Four posts hold a lid of sheet metal over a battery pack, and the lid also carries circuit boards.

1. The pack is 70 mm high. Each end has 0.3 mm metal strips in places, 0.5 mm of film and 3 mm of soft foam. The closed lid should press the foam by a quarter to a third or so.
2. Each post's axis lies 5.5 mm from the end of the pack.
3. Below the post are a 2 mm tray and a 4 mm floor plate, with an M4 x 12 countersunk screw from underneath.
4. Above is the 2 mm lid, with an M4 x 8 button screw.
5. Lid and boards weigh under 1 kg together.
6. Indoor use; 400 a year.

The height follows from the foam. At 75.5 mm the post leaves (75.5 - 70)/2 = 2.75 mm at each end of the pack. Less the film, the foam is pressed from 3 to 2.25 mm, and to 1.95 mm over the strips. That holds the cells without rattling.

The diameter is 10 mm, which leaves 0.5 mm to the pack and 3 mm of wall round an M4 thread. The load is trivial for such a section, so stiffness and strength decide nothing.

Both screws reach 6 mm into the post: 12 less 6 mm of sheet below, 8 less 2 mm above. Each end is therefore tapped 9 mm deep.

Bright 6061-T6 bar already has the right outside. It is sawn, then faced, chamfered 0.5 mm and tapped in a collet. Both ends are alike, so a post cannot go in upside down.

The part in CadQuery (millimetres):

```python
"""Deck post."""

import cadquery as cq

POST_D = 10
POST_H = 75.5
LEAD_IN = 0.5
TAP_DRILL = {3: 2.5, 4: 3.3, 5: 4.2, 6: 5, 8: 6.8}
PITCH = {3: 0.5, 4: 0.7, 5: 0.8, 6: 1, 8: 1.25, 16: 1}
TAP_RUN_OUT = 3  # in pitches


def blind(body, end, d, depth):
    return (
        body.faces(end)
        .workplane(origin=(0, 0, 0))
        .cboreHole(TAP_DRILL[d], d, depth, depth + TAP_RUN_OUT * PITCH[d])
    )


pillar = (
    cq.Workplane("XY")
    .circle(POST_D / 2)
    .extrude(POST_H)
    .faces("<Z or >Z")
    .edges()
    .chamfer(LEAD_IN)
)
for end in (">Z", "<Z"):
    pillar = blind(pillar, end, 4, 9)

result = pillar
```
